A track drive bolts to a 15 mm motor plate, 248 mm wide at its narrowest, that runs rearward from an upright end plate. I need the stiffener that stands on the motor plate's outer face and ties it to the end plate. There are two to a drive, 800 a year.

Take the corner of the two plates as datum; a weld runs along it. The sprocket axis is 258 mm behind the end plate, and your piece's middle plane passes 155 mm from that axis. The drive's seat is machined to a radius of 146 mm. A turning hub flange, 162 mm in radius, starts 70 mm out from the plate. The sprocket's teeth, 212 mm in radius, turn from 89 to 119 mm out. The upper edge slopes 17 degrees from square to the end plate, the lower one 2.5; one piece should serve both.

The track pulls with up to 38 kN, parallel to the plate and 104 mm out from its face, on a line that passes 210 mm below the sprocket axis. Mud and paint.

The pull acts well outside the motor plate, so the pair of ribs must give it depth where it meets the end plate. I cut them from 10 mm S355: half of that leaves 4 mm beside the machined seat.

The rib is 250 mm long. It is 150 deep at the end plate, 80 at 72 mm along and 58 at 150 mm, which keeps it at least 12 mm behind the hub flange, then runs out to 22. The steep part of its edge, before 72 mm, passes the sprocket's teeth by about 8 mm at the upper rib. Both bends in the top edge have 40 mm radii, so the depth changes without a notch.

Where the machined seat begins, 112 mm along, the rib is 68 deep; plate and two ribs together see about 3.9 kN m there, or roughly 115 MPa at the ribs' edge with the direct pull. As the pull passes 210 mm below the axis, it also bends the plate in its own plane, with about 8 kN m; that adds some 20 MPa at the lower rib, which makes roughly 135 MPa, against a yield of 355. The inner corner is clipped by 12 mm to clear the weld there. A flat laser-cut blank with no hand fits both edges; the weld fills the small wedge at the sloping one.

CAD program (build123d, mm):

```python
"""Motor rib."""

from build123d import *

GUSSET_T = 10
RIB_PLAN = [(0, 12), (12, 0), (250, 0), (250, 22), (150, 58), (72, 78), (10, 150), (0, 150)]


def outline(points, radii=None, plane=Plane.XY):
    """A closed outline; radii: {index of a corner: its radius}."""
    with BuildSketch(plane) as sketch:
        with BuildLine():
            Polyline(*points, close=True)
        make_face()
        for index, radius in (radii or {}).items():
            fillet(vertices().sort_by_distance(points[index])[0], radius)
    return sketch.sketch


with BuildPart() as part:
    extrude(outline(RIB_PLAN, {4: 40, 5: 40}), GUSSET_T / 2, both=True)

result = part.part
```
